Two belt pulleys turn at up to 1,800 rpm on top of a vertical drive, and this cover keeps fingers and loose leads away from them. It fits over a plate 60 mm wide and 18 mm thick. Heights are from the plate's underside, and distances to the rear from the front pulley's axis. The plate runs from -22.7 to 106.7 mm; the rear pulley is at 69 mm, and both pulleys reach 43 mm high. Each side of the plate has M3 threads 9 mm high, at 0 and 100 mm. A moving head passes in front, with its rear face at -26 mm. A drag chain runs behind, with its front face at 109 mm. One cable clip shares a screw. The drive is indoors, and 300 covers are needed a year.

Between the plate's front edge and the passing head there are only 3.3 mm, for both wall and running clearance. That calls for thin sheet: a 1 mm wall with 0.3 mm of play puts the outside at -24 mm and leaves 2 mm to the head. At the rear, the same wall and play end at 108 mm, only 1 mm short of the drag chain. A moulded cover would need a thicker wall, and a tool that 300 a year would hardly repay.

The cover is a five-sided box, 62 x 132 x 54 mm, laser-cut from 304 sheet and folded, the short flaps first. Its inside top lies 12 mm above the pulleys.

The flaps end 2.5 mm from each corner. This gives the bends relief and saves welding, and the gap is too narrow for a finger. Four 3.4 mm holes match the threads in the plate, so the cover lifts off upwards once the screws are out. Stainless steel needs no paint, which would chip at the folded edges.

The part in CadQuery (millimetres):

```python
"""Z cap. A folded box. Origin on its top face."""

import cadquery as cq

Z_W = 62
Z_BOTTOM = 382
Z_FOOT_T = 8
Z_BODY_L = 254
CAP_TOP = 700
Z_BODY_Z = Z_BOTTOM + Z_FOOT_T
Z_TOP_Z = Z_BODY_Z + Z_BODY_L
CAP_FRONT, CAP_REAR, CAP_H, CAP_T, CAP_BOLT_Y, CAP_BOLT_Z = -24, 108, 54, 1, (0, 100), 9
CLEAR = {3: 3.4, 4: 4.5, 5: 5.5, 6: 6.6, 8: 9}

CAP_RELIEF = 2.5  # the flaps end this far from each corner

length = CAP_REAR - CAP_FRONT
mid_y = (CAP_FRONT + CAP_REAR) / 2

body = (
    cq.Workplane("XY", origin=(0, mid_y, 0))
    .rect(Z_W, length)
    .extrude(-CAP_H)
    .faces(">Z")
    .edges()
    .fillet(2 * CAP_T)
)
room = (
    cq.Workplane("XY", origin=(0, mid_y, -CAP_T))
    .rect(Z_W - 2 * CAP_T, length - 2 * CAP_T)
    .extrude(-(CAP_H - CAP_T))
    .faces(">Z")
    .edges()
    .fillet(CAP_T)
)
# open corners
corners = (
    cq.Workplane("XY", origin=(0, mid_y, 0))
    .rect(Z_W, length, forConstruction=True)
    .vertices()
    .rect(2 * CAP_RELIEF, 2 * CAP_RELIEF)
    .extrude(-CAP_H)
)
bolts = (
    cq.Workplane("YZ")
    .pushPoints([(y, Z_TOP_Z + CAP_BOLT_Z - CAP_TOP) for y in CAP_BOLT_Y])
    .circle(CLEAR[3] / 2)
    .extrude(Z_W / 2, both=True)
)

result = body.cut(room).cut(corners).cut(bolts)
```
